In a drone's camera unit, this part carries the sensor drum and rolls it. Origin at the drum's centre, x left, y aft.
- Drum: a ball of 66 mm radius cut flat at x ±42, about 0.6 kg. It tilts about x from 30° up to 100° down; the head of an M3 cap screw on its right face, 21 mm above the tilt axis when the drum is level, must meet stops just beyond.
- Roll motor: its rotor face at y 75, three M2.5 screws on a 16 mm circle, ±40°.
- The roll motor's arm, 26 mm wide, comes down from above behind the drum: its underside falls from z 37 at y 59 to z 28 at y 78.
- Tilt motor on the left: 40 mm across, its mounting face at x 64.5, three M2.5 screws on a 30 mm circle.
- Right: a 24 mm bearing, 5 mm wide, from x −47 outward. A 54 mm balance cap with a 30 mm spigot seats at x −60.
- Flat leads up to 4.8 mm wide run from the roll axis to both sides.
- Rain, and wind of 126 km/h.
- 120 a year.

Two hollow cheeks, a curved band and a lead channel make a shape that milling would cut mostly to chips. Sintered PA12 builds it in one piece. Only the bearing's seat needs accuracy, so that is reamed to 24 mm in a jig. The program draws it at 23.5 mm for sintering, which holds such a hole to about 0.3 mm either way: drawn at 24 mm, the seat could come out at 24.3 mm, too wide for the reamer to true, while at 23.5 mm at least 0.2 mm is left to cut.

The band passes behind the drum with 1.2 mm of air. It is 24 mm high and 6.8 mm thick at the roll axis, where a 32 mm boss meets the motor. At 3.8 g the drum weighs 22 N, which hardly stresses so deep a band; its height is there for stiffness.

The cheeks continue the ball's surface with 1.6 mm walls. The left one swells out to x 78 to cover the tilt motor. The right one is flat at x −60 for the cap.

A 5.2 mm groove inside the band guides the leads. Two ribs in the right cheek stop the drum's screw head about 3° beyond each end of its travel.

The part in CadQuery (millimetres):

```python
"""Roll fork. Its band meets the roll motor's arm at 51 degrees of roll either way, before the leads are strained."""

import math

import cadquery as cq

BALL_R = 66
BALL_WALL = 1.6
DRUM_HALF = 42
GIMBAL_D, GIMBAL, STATOR_PCD, ROTOR_PCD = 40, 22, 30, 16  # 3 x M2.5 each
ROLL_FACE, TILT_FACE, BEARING_X = 75, 42.5, -47
PLATE = 2


def peg(plane, d, z0, z1):
    """A cylinder from z0 to z1 along the plane's normal."""
    return cq.Workplane(plane).workplane(offset=z0).circle(d / 2).extrude(z1 - z0)


def brick(x0, x1, y0, y1, z0, z1):
    return cq.Workplane("XY", origin=(x0, y0, z0)).box(x1 - x0, y1 - y0, z1 - z0, centered=False)


roll = cq.Plane((0, ROLL_FACE + GIMBAL, 0), (0, 0, -1), (0, -1, 0))
tilt = cq.Plane((TILT_FACE + GIMBAL, 0, 0), (0, -1, 0), (-1, 0, 0))
STATOR_SEAT = cq.Plane((TILT_FACE + GIMBAL + PLATE, 0, 0), (0, -1, 0), (1, 0, 0))
ROTOR_SEAT = cq.Plane((0, ROLL_FACE - 4, 0), (0, 0, -1), (0, -1, 0))
TILT_STOP_SEAT = cq.Plane((-DRUM_HALF, 0, 21), (0, -1, 0), (-1, 0, 0))


def motor_screw_holes(seat, pcd, reach):
    shanks = cq.Workplane(seat).workplane(offset=-5).polarArray(pcd / 2, 0, 360, 3).circle(2.9 / 2).extrude(6)
    heads = cq.Workplane(seat).polarArray(pcd / 2, 0, 360, 3).circle(5.2 / 2).extrude(reach)
    return shanks.union(heads)


def ball(r, x0, x1):
    """The slice of a sphere about the tilt axis."""
    middle = (x0 + x1) / 2
    return (
        cq.Workplane("XY")
        .moveTo(x0, 0)
        .lineTo(x0, math.sqrt(r**2 - x0**2))
        .threePointArc((middle, math.sqrt(r**2 - middle**2)), (x1, math.sqrt(r**2 - x1**2)))
        .lineTo(x1, 0)
        .close()
        .revolve(360, (0, 0, 0), (1, 0, 0))
    )


BEARING_AXIS = cq.Plane((BEARING_X, 0, 0), (0, -1, 0), (-1, 0, 0))
CHEEK_FLAT, CHEEK_CAP_D, BEARING_D, REAMING = 60, 30, 24, 0.5  # seat of a 6802, sintered smaller by what the reamer takes out
GROOVE = 2.6  # half the width of the leads' way in the fork
TILT_STOPS = (-45, 115)  # ribs that the stop screw's head meets 3 degrees past each end of the range

rim = DRUM_HALF + 1
room = (
    ball(BALL_R - BALL_WALL, rim - 1, 62)
    .union(ball(BALL_R - BALL_WALL, -58, 1 - rim))
    .cut(peg(tilt, GIMBAL_D + 5, -10, GIMBAL - 6))
    .cut(peg(BEARING_AXIS, CHEEK_CAP_D + 3, -2, 20))
    .cut(brick(-70, 70, 43, 80, -12, 12))
)
for angle in TILT_STOPS:
    room = room.cut(brick(-70, -rim, -1.5, 1.5, 14, 70).rotate((0, 0, 0), (1, 0, 0), angle))

collar = (
    cq.Workplane("XY")
    .polyline([(58, 0), (78, 0), (77, 7), (68, 20), (64, 23), (58, 23)])
    .close()
    .revolve(360, (0, 0, 0), (1, 0, 0))
)
cable_groove = (
    peg("XY", 2 * (BALL_R + 4), -GROOVE, GROOVE)
    .intersect(brick(-52, 52, 36, 80, -3, 3))
    .intersect(peg("XY", 121, -3, 3).translate((0, ROLL_FACE - 1 - 62, 0)))
)

fork = (
    peg("XY", 2 * 62, -12, 12)
    .translate((0, ROLL_FACE - 1 - 62, 0))
    .union(peg(roll, GIMBAL_D - 8, GIMBAL, GIMBAL + 12))
    .cut(ball(BALL_R + 1.2, -rim, rim))
    .cut(brick(-70, 70, -80, 10, -20, 20))
    .cut(brick(-70, -CHEEK_FLAT, 0, 80, -20, 20))
    .union(ball(BALL_R, rim, 63))
    .union(ball(BALL_R, -CHEEK_FLAT, -rim))
    .union(collar)
    .cut(room)
    .cut(peg(tilt, GIMBAL_D + 1.6, 0, GIMBAL))
    .cut(motor_screw_holes(STATOR_SEAT, STATOR_PCD, 16))
    .cut(motor_screw_holes(ROTOR_SEAT, ROTOR_PCD, 10))
    .cut(peg(BEARING_AXIS, 22.6, -5, 1))
    .cut(peg(BEARING_AXIS, BEARING_D - REAMING, 0, 8))
    .cut(peg(BEARING_AXIS, CHEEK_CAP_D + 0.2, 7, 20))
    .cut(peg(TILT_STOP_SEAT, 6.5, 5, 25))  # the stop screw goes in here, under the cap
    .cut(peg(roll, 8, GIMBAL - 1, GIMBAL + 12))
    .cut(cable_groove)
    .cut(brick(-57.5, -53, 0, 24, -GROOVE, GROOVE))
    .cut(brick(54.5, 60, 15, 26, -GROOVE, GROOVE))
)

result = fork
```
